Two identical gearmotors sit one behind the other on a common shaft, and three of these hold them apart and in line. Each motor has plastic lugs 11 thick and 10.6 across, with 7.5 holes. From the rear face of the front lug to the front face of the rear lug is 25 mm.

An M5 screw runs through everything and is tightened with a nut and washer behind the rear lug. Through the front lug comes a steel tube end, 7.42 across, that sticks out 3 mm towards you. The two outputs must end up within 0.15 mm of one line, and the clamping force must not crush the plastic. The motors push and twist against each other at every door movement. That makes 9,000 pieces a year.

Clamped plastic creeps, so the screw's force should run through steel from end to end. I turn this from steel tube: 10 mm outside to match the lug, 5.5 bore for the screw, and 25 mm between its shoulders.

At the rear a spigot of 7.42 runs through the whole 11 mm of the lug. It ends level with the lug's back, so the washer lands on steel once the plastic is snug. At the front a socket, 7.5 across and 3 deep, takes the tube end that comes through the other lug.

The spigot's tapered end, 7.12 across, leaves only 16 mm² of steel under the washer. Mild steel yields at 235 MPa, so this end carries 3.8 kN. An M5 screw of class 8.8 at its usual 5.5 N m pulls about 5.5 kN, which would squash the end and put the force on the plastic after all. I therefore set the torque of the nuts at 2.5 N m and no more: that gives about 2.5 kN, or 156 MPa, two thirds of yield. The tube end that stands in the socket tapers to the same 7.12, so the limit guards it too. Threadlocker keeps the nuts from working loose at this lower pull.

Each of the three fits has 0.08 of play, so each can shift by 0.04 and the outputs lie 0.12 out of line at most. The spigot's end tapers by 0.15 on the radius, and the socket has a 0.3 chamfer, so both find their holes by hand.

The part in CadQuery (millimetres):

```python
"""Long spacer."""

import cadquery as cq

LEAD_IN = 0.3
MOTOR_PITCH = 36
LUG_HOLE = 7.5
LUG_FRONT = 8
LUG_BACK = 3
SPACER_D, SPACER_BORE = 10, 5.5
# The spigot's thin end carries the screw's whole pull: the nuts are tightened to 2.5 N m and no more.
SPIGOT_D, SPIGOT_L, SPIGOT_TAPER, SOCKET_DEPTH = LUG_HOLE - 0.08, LUG_FRONT + LUG_BACK, (0.15, 0.5), 3
LONG_SPACER_L = MOTOR_PITCH - SPIGOT_L

length = LONG_SPACER_L
spigot = SPIGOT_L
socket = SOCKET_DEPTH

radius, end, (less, taper) = SPIGOT_D / 2, length + spigot, SPIGOT_TAPER
spacer = (
    cq.Workplane("XZ")
    .polyline([(0, 0), (SPACER_D / 2, 0), (SPACER_D / 2, length), (radius, length), (radius, end - taper), (radius - less, end), (0, end)])
    .close()
    .revolve(360, (0, 0, 0), (0, 1, 0))
    .faces("<Z").workplane()
    .hole(SPACER_BORE)
    .faces("<Z").workplane()
    .cskHole(LUG_HOLE, LUG_HOLE + 2 * LEAD_IN, 90, depth=socket)
)

result = spacer
```
